A hinged steel belt carries chips out of a lathe. It hangs between two side chains, and each chain runs round one toothed wheel at the head and one at the tail. All four wheels are to be the same.

- Chain: pitch 31.75 mm along its run, rollers of diameter 12. The roller centres go round the wheel at a radius of 56.35, eleven to the turn.
- Room between the chain's plates: 18.
- Both shafts are hexagonal, 32 across flats.
- The drive turns at 5 rpm and gives 270 N m at its peak. If chips jam one side, a single wheel takes all of it.
- Surroundings: coolant, and chips that get between roller and tooth.
- 240 wheels a year.

At 5 rpm the teeth need no fine profile, so the wheel is laser-cut from S355 plate in one pass, teeth and bore together. The hexagonal bore, 32.3 across flats, carries the torque without a key, and the wheel is then welded to its shaft.

It has eleven gaps. Each has a round floor of radius 6.25, drawn for a roller with its centre at 56.35. From there the flanks open at 35 degrees to each side. At the tips, at a radius of 62.35, a gap is 22 wide, so a roller of 12 comes in freely and chips can fall out.

The links are straight, so their rollers go round at 31.75 / (2 x sin(180° / 11)) = 56.35. Laying the pitch round the wheel as an arc, 11 x 31.75 / (2 x pi), would give only 55.6. Neighbouring gaps would then be 0.42 too close together, and the rollers would ride up the flanks instead of lying on the floors.

The plate is 10 thick and leaves 4 on either side between the chain's plates. With everything on one tooth the pull is 270 N m / 56.35 mm = 4.8 kN. Where the roller bears, a tooth is 20 wide, which makes 4,800 / (20 x 10) = 24 MPa in shear.

The part in OpenSCAD (millimetres):

```openscad
// Chip sprocket. Its first gap lies on +x.

$fn = 360;

CHIP_HEX = 32;
CHAIN_PITCH = 31.75;
CHAIN_PIN = 12;
SPROCKET_TEETH = 11;
SPROCKET_T = 10;
CHIP_WHEEL = CHAIN_PITCH / (2 * sin(180 / SPROCKET_TEETH));  // the links are straight, so the pitch is a chord

seat = CHAIN_PIN / 2 + 0.25;
tip = CHIP_WHEEL + 6;
flank = 35;
apex = CHIP_WHEEL - CHAIN_PIN / 2 + seat - seat / sin(flank);  // a roller centred at CHIP_WHEEL lies on the floor

module gap() {
    half_width = (tip + 2 - apex) * tan(flank);
    hull() {
        translate([apex + seat / sin(flank), 0])
            circle(r = seat);
        polygon([
            [tip + 2, -half_width],
            [tip + 2, half_width],
            [apex + seat / sin(flank), 0]
        ]);
    }
}

module sprocket() {
    linear_extrude(height = SPROCKET_T, center = true)
        difference() {
            circle(r = tip);
            for (k = [0 : SPROCKET_TEETH - 1])
                rotate(k * 360 / SPROCKET_TEETH)
                    gap();
            circle(d = 1.01 * CHIP_HEX / cos(30), $fn = 6);
        }
}

sprocket();
```
